- Carries two hooks back to back at the end of a robot's small arm, so that it can lift a bag with either side up.
- Datum: the arm's end face, 52 × 54 mm, with four M4 inserts at 15 mm to each side both ways.
- The hooks lie along the axis from 16 to 100 mm, on faces 6 mm above and below it. Each takes one M4 screw at 35 mm, square to the axis, and one in its end at 100 mm, 10 mm off the axis.
- Load: 0.5 kg, hung 88 mm from the datum.
- Indoors; one a year.

The load is small: 4.9 N. The shape therefore follows the screws, and the stem is printed in PA12 in one piece.

A 12 mm square bar runs between the hooks. Its weakest place is at 35 mm, where a 5 mm hole for the hooks' inserts goes right through: 4.9 × 53 / (7 × 12² / 6) = 1.5 MPa.

At the arm the bar spreads within 16 mm to a foot of 44 × 50 mm. The four screws stand on 3 mm of material, at the bottom of 8.5 mm holes that let heads and key pass the slope.

At 100 mm a cross plate 7 mm thick and 30 mm high closes the hooks' ends, with a screw hole for each. With a second screw there, a hook cannot turn about its first. An 8 mm square stub ends the stem at 112 mm.

The model, in build123d:

```python
"""Tool stem."""

from build123d import *

CLEAR = {3: 3.4, 4: 4.5, 5: 5.5, 6: 6.6}
TIE_THICK = 3
TOOL = 112
STEM = 6
HOOK_X = (16, 100)
HOOK_SCREW_X = 35
HOOK_SCREW_Z = 10
TOOL_SCREWS, TOOL_BASE = [(y, z) for y in (-15, 15) for z in (-15, 15)], 7
ADD = Mode.ADD
CUT = Mode.SUBTRACT
HERE = Location()
X, Y, Z = Vector(1, 0, 0), Vector(0, 1, 0), Vector(0, 0, 1)
SKETCH_PLANES = {"X": (Plane.YZ, X), "Y": (Plane.XZ, Y), "Z": (Plane.XY, Z)}


def point(frame, *xyz):
    return (frame * Pos(*xyz)).position


def way(frame, direction):
    return point(frame, direction) - frame.position


def both(half):
    return -half, half


def outline(points, radius=0):
    with BuildSketch() as sketch:
        Polygon(*points, align=None)
        if radius:
            fillet(sketch.vertices(), radius)
    return sketch.sketch


def rectangle(us, vs, radius=0):
    (u0, u1), (v0, v1) = sorted(us), sorted(vs)
    return outline([(u0, v0), (u1, v0), (u1, v1), (u0, v1)], radius)


def square(side, radius=0):
    return rectangle(both(side / 2), both(side / 2), radius)


def circles(d, spots=((0, 0),)):
    with BuildSketch() as sketch, Locations(*spots):
        Circle(d / 2)
    return sketch.sketch


def pad(axis, span, sketch, mode=ADD, at=HERE):
    """Extrudes a sketch along an axis. It is drawn in (y, z) for X, in (x, z) for Y and in (x, y) for Z."""
    (plane, along), (start, end) = SKETCH_PLANES[axis], sorted(span)
    extrude(at * Pos(along * start) * plane.location * sketch, amount=end - start, dir=way(at, along), mode=mode)


def pocket(axis, span, sketch, at=HERE):
    pad(axis, span, sketch, CUT, at)


def holes(frames, d, depth):
    """Flat-bottomed holes that run down from each frame's origin."""
    with Locations(*frames):
        Cylinder(d / 2, depth, align=(Align.CENTER, Align.CENTER, Align.MAX), mode=CUT)


def insert_holes(frames, thread=4, depth=6):
    holes(frames, thread + 1, depth)


head = HOOK_X[1]
with BuildPart() as stem:
    for x, y, z in ((0, 22, 25), (2, 22, 25), (HOOK_X[0], STEM, STEM)):
        with BuildSketch(Plane.YZ.offset(x)):
            Rectangle(2 * y, 2 * z)
    loft(ruled=True)
    pad("X", (HOOK_X[0], head), square(2 * STEM))
    pad("X", (head, head + TOOL_BASE), rectangle(both(STEM), both(15), 2))
    pad("X", (head + TOOL_BASE, TOOL), square(8, 2))
    pocket("X", (0, HOOK_X[0]), circles(CLEAR[4], TOOL_SCREWS))
    pocket("X", (TIE_THICK, HOOK_X[0]), circles(8.5, TOOL_SCREWS))
    pocket("X", (head, head + TOOL_BASE), circles(CLEAR[4], [(0, z) for z in both(HOOK_SCREW_Z)]))
    insert_holes([Pos(HOOK_SCREW_X, 0, STEM)], depth=2 * STEM)

result = stem.part
```
